A tractor lifts a field machine by three points. This pin joins the tractor's top link to the machine, and the driver pulls it by hand at every hitching.

It must:
- fit a category 2 top link, 25.4 mm in diameter;
- pass two plates, each 15 mm thick and 52 mm apart, through slots 25.7 mm high and 95 mm long, along which it slides as the tractor pitches;
- carry 13.8 kN with the machine lifted, and about three times that over bumps;
- be kept in place by a standard linch pin of 11 mm, without tools;
- stand rain, mud and fertiliser.

The yearly need is 60.

Bending decides the material. With the link's pull taken at mid-span, the moment is 13.8 kN × 67 / 4 = 231 N m, or 144 MPa in a 25.4 mm pin. Bumps bring that to about 430 MPa, too much for mild steel, so the pin is turned from 42CrMo4, bought quenched and tempered: it then yields at 750 MPa, where soft bar yields at about 420. Zinc plating protects it.

A head of 38 mm, 10 mm thick, can't slip through a slot 25.7 mm high. The shank is 107 mm long: 82 for plates and gap, and 25 beyond them.

The 12 mm cross hole lies 11 mm outside the far plate, which leaves 3.5 mm beside the linch pin's 15 mm head. At 8 mm the head would have only 0.5 mm. The linch pin can shift another 0.5 mm in its hole, so plates that measure over 83 mm across their outsides, instead of 82, would keep it out; rolled plate, welding and paint can add that much. At 11 mm the pin also stays free to slide, and 8 mm of steel remain beyond the hole. A 4 mm long taper at the tip helps the driver find the holes.

The model, in FreeCAD:

```python
"""Top link pin."""

import FreeCAD as App
import Part
from FreeCAD import Vector

HITCH_T = 15
TOP_LINK_GAP = 52
TOP_PIN_D = 25.4
PIN_HEAD_D, PIN_HEAD_H, PIN_TAIL, PIN_CROSS, LINCH_HOLE = 38, 10, 25, 11, 12

d = TOP_PIN_D
gap = TOP_LINK_GAP
tip = gap + 2 * HITCH_T + PIN_TAIL

head_chamfer = Part.makeCone(PIN_HEAD_D / 2 - 1, PIN_HEAD_D / 2, 1, Vector(0, 0, -PIN_HEAD_H))
head = Part.makeCylinder(PIN_HEAD_D / 2, PIN_HEAD_H - 1, Vector(0, 0, 1 - PIN_HEAD_H))
shank = Part.makeCylinder(d / 2, tip - 4)
point = Part.makeCone(d / 2, d / 2 - 2, 4, Vector(0, 0, tip - 4))
pin = head_chamfer.multiFuse([head, shank, point]).removeSplitter()

linch_hole = Part.makeCylinder(
    LINCH_HOLE / 2, 2 * d, Vector(-d, 0, gap + 2 * HITCH_T + PIN_CROSS), Vector(1, 0, 0)
)
pin = pin.cut(linch_hole)

result = pin
Part.show(result)
```
